Three silicone-covered motor leads, each 2.6 mm thick, pass side by side through the wall of an aluminium sleeve on a drone's arm. Vibration would cut them on the hole's edge, and they carry a 44.4 V supply's phase currents, so the hole needs an insulating lining.

The hole is 14 mm in diameter and drilled square to the sleeve's axis, in its underside. The sleeve is 32 mm outside and 25 mm inside. The leads cross the wall at 55° to the sleeve's axis. The lining is put in from outside, once, and must not fall out or slip through. The leads are threaded before their plug is soldered on. It gets warm beside the motor, with dust and dew. We use 144 a year.

Phenolic laminate insulates and doesn't soften when the leads or the motor run warm. At this size it is quickly turned from rod.

The bush is bonded in. Its shank measures 13.9 mm, which leaves 0.05 mm all round for adhesive. A 12.4 mm bore gives three leads, 7.8 mm wide side by side, room to cross at a slant.

The length follows from the sleeve's curve. At the sides of a 14 mm hole, the inner edge of the wall lies 16 − √(12.5² − 7²) = 5.6 mm below the sleeve's crown. A shank of 6 mm therefore covers the metal all the way round; one as long as the 3.5 mm wall would leave the sides bare.

A lip 15.6 mm across and 0.8 mm thick rests on the crown and stops the bush from slipping through. The bore's outer edge is broken by 0.3 mm where the leads enter, and the shank's end has the same chamfer as a lead-in. The bore's inner edge is broken by 0.3 mm too, since the slanting leads would chafe on a square one inside the sleeve. This leaves 0.15 mm of flat between the two chamfers at the shank's end. Both begin 5.7 mm below the crown, just past the metal.

The part in CadQuery (millimetres):

```python
"""Sleeve bush, drawn lip up: z = 0 is the lip's face that rests on the sleeve's crown. In the sleeve's underside the lip points down."""

import cadquery as cq

BOND_GAP = 0.1
EXIT_D = 14
EXIT_L = 6
BUSH_WALL, BUSH_LIP, BUSH_EDGE = 0.8, 0.8, 0.3  # insulating bushes where leads pass through metal

d = EXIT_D
length = EXIT_L

bore, shank, lip = d / 2 - BUSH_WALL, (d - BOND_GAP) / 2, d / 2 + BUSH_LIP

result = (
    cq.Workplane("XZ")
    .polyline([(bore, -length), (shank, -length), (shank, 0), (lip, 0), (lip, BUSH_LIP), (bore, BUSH_LIP)])
    .close()
    .revolve(360, (0, 0), (0, 1))
    .faces("<Z")
    .edges()
    .chamfer(BUSH_EDGE)
    .faces(">Z")
    .edges(cq.selectors.RadiusNthSelector(0))
    .chamfer(BUSH_EDGE)
)
```
